The yoke of an air gripper slides 29 mm and is twisted by its jaws. A shoe above and one below keep it upright. Heights are from the rod's axis.

- Yoke: a keel 5.97 mm wide, 13 mm long, topped at 11.5 mm, with an M3 thread in its middle. The keel rises from a block whose top is at 7.8 mm, with 2 mm radii at the foot.
- Frame: a hard-anodised aluminium channel, 10.6 mm wide, with straight walls from 12 to 14.7 mm, and from 9.8 mm over its rear 10 mm. It is 37.8 mm long, travel included.
- Side load on each shoe is 880 N, at the rear end of its travel.
- The upper shoe passes under two fixed inductive heads, with their faces at 15.85 mm and a range of 2 mm. It is their target.
- Greased, 5 million strokes; 2,000 a year.

The sensing head needs steel and the channel needs a hard, smooth partner. Both point to 16MnCr5, milled, case-hardened and ground on the flanks.

The shoe is a small saddle. Its 6 mm groove straddles the keel, so side load goes straight from flank to keel while one countersunk M3 screw keeps it on and stops it tipping. It starts at 9.8 mm, just above the foot radii, and ends at 14.7 mm, 1.15 mm under the head.

At 10.52 mm wide it has 0.08 mm of play in the channel. It is 7.6 mm long, which fits the channel with the 29 mm of travel. With 0.5 mm off each corner, the flank bears over 6.6 x 4.9 mm: 880 / 32 = 27 MPa. The cut corners also stop it from digging into the anodised wall.

The model, in CadQuery:

```python
"""Guide shoe. It straddles a keel of the yoke; z counts from the rod's axis."""

import cadquery as cq

GUIDE_W = 10.6
GUIDE_Z = 14.7
JAW_Z0 = 0.05
JAW_Z1 = 11.85
JAW_MID = (JAW_Z0 + JAW_Z1) / 2
BLADE_T = 3.7
ROOT_R = 2
BLOCK_H = 2 * JAW_MID + BLADE_T
KEEL_W = 6
KEEL_Z = 11.5
SHOE_L = 7.6
SHOE_PLAY = 0.08
SHOE_LEAD = 0.5
SHOE_W, SHOE_Z0 = GUIDE_W - SHOE_PLAY, BLOCK_H / 2 + ROOT_R
SHOE_HOLE_D = 3.4
SHOE_SINK_D = 6.8

keel = cq.Workplane("XY").box(SHOE_L, KEEL_W, KEEL_Z, centered=(True, True, False))

shoe = (
    cq.Workplane("XY", origin=(0, 0, SHOE_Z0))
    .rect(SHOE_L, SHOE_W)
    .extrude(GUIDE_Z - SHOE_Z0)
    .edges("|Z")
    .chamfer(SHOE_LEAD)
    .cut(keel)
    .faces(">Z")
    .workplane(origin=(0, 0, GUIDE_Z))
    .cskHole(SHOE_HOLE_D, SHOE_SINK_D, 90)
)

result = shoe
```
